- Closes a hole on the skin side of a worn hand plate, so that the nut and screw end inside can't touch the wearer.
- The hole is 8.6 mm across. Around its mouth is a step 10.4 mm across and 0.8 mm deep.
- The outside should lie flush with the plate, which is arched at radius 107.5 mm, and have no sharp rim.
- A thin bead of sealant holds it. It must come out again with a needle when the nut needs tightening.
- It carries no load beyond the press of the hand, in sweat and warmth.
- 80 are needed a year, four to a plate.

A flat disc is enough: across 10 mm the plate's arch rises only 5.1² / (2 × 107.5) = 0.12 mm. The disc is 10.2 in diameter, which leaves 0.1 a side for sealant, and 0.8 thick to fill the step.

The rim on the skin side is rounded by 0.3. A half-round notch, 1.2 across, is cut through the edge for the needle. It reaches in to a radius of 4.5, just short of the hole's 4.3, so it sits over the step and doesn't open the recess. The rim's rounding doesn't follow the notch, whose own edge on the skin side would be square, which the brief forbids. A cone at the notch's mouth therefore breaks that edge by 0.2. It reaches in to a radius of 5.1 - 0.6 - 0.2 = 4.3, but is only 0.2 deep, so the recess stays shut.

It is printed in resin, lying on its inner face so that support marks stay off the skin.

The part in FreeCAD (millimetres):

```python
"""Swivel cap."""

import FreeCAD as App
import Part
from FreeCAD import Vector

CAP_D, CAP_T, CAP_EDGE, CAP_NOTCH_D, CAP_NOTCH_EDGE = 10.2, 0.8, 0.3, 1.2, 0.2  # flush with the skin side, it shuts the recess over nut and screw end

cap = Part.makeCylinder(CAP_D / 2, CAP_T)
cap = cap.makeFillet(CAP_EDGE, [e for e in cap.Edges if abs(e.CenterOfMass.z) < 1e-6])
notch = Vector(CAP_D / 2, 0, 0)  # a needle lifts it here
cap = cap.cut(Part.makeCylinder(CAP_NOTCH_D / 2, CAP_T, notch))
cap = cap.cut(Part.makeCone(CAP_NOTCH_D / 2 + CAP_NOTCH_EDGE, CAP_NOTCH_D / 2, CAP_NOTCH_EDGE, notch))  # no square edge on the skin

result = cap
Part.show(result)
```
